Two flat inductive switches must sit one behind the other under the path of a moving flag, one for slowdown and one for arrival. This part holds them on two floor-mounted posts. Take the midpoint between the posts as datum.

- The posts stand at ±165 mm. Each has a flat top 40 mm wide with two M6 threads, 56 mm apart along the line of the posts.
- The switches sit at ±280 mm. Each has a foot 30 × 70 mm, its long side along the same line, with two M6 screws 56 mm apart that reach 6 mm below the foot.

The load is the switches' own weight, 80 g each, and now and then a knock. The site is dusty, with weld spatter. Forty a year.

A straight strip does the whole job, so this is one laser-cut blank of 6.35 mm S235, 40 × 650 mm, painted. There is nothing to bend.

The thickness comes from the threads. The switches screw in from above, and 6.35 mm takes the full 6 mm of screw without nuts underneath. It also keeps the ends, which reach 160 mm past the posts' centres, stiff against a knock.

The width matches the post tops. The length leaves 10 mm beyond each switch foot. Four clear holes of 6.6 mm drop onto the posts' threads and four tapped M6 holes take the switches. The two sets lie far enough apart that no screw head sits under a switch.

The part in OpenSCAD (millimetres):

```openscad
// Switch bar.

$fn = 96;

PLATE = 6.35;
CLEAR_6 = 6.6;
CORNER = 5;  // corners of plates
SWITCH_HOLES = 56;
SWITCH_POST_Y = 165;
SWITCH_BAR = [40, 650];
SWITCH_BAR_SEAT = 280;

eps = 0.01;

module rounded_rectangle(size, r) {
    offset(r) offset(delta = -r) square(size, center = true);
}

// Two pairs of holes, the pairs centred at y and -y
module hole_pairs(y, d) {
    for (pair = [-y, y], hole = [-SWITCH_HOLES / 2, SWITCH_HOLES / 2])
        translate([0, pair + hole, -eps])
            cylinder(h = PLATE + 2 * eps, d = d);
}

difference() {
    linear_extrude(PLATE) rounded_rectangle(SWITCH_BAR, CORNER);
    hole_pairs(SWITCH_POST_Y, CLEAR_6);
    hole_pairs(SWITCH_BAR_SEAT, 6);
}
```
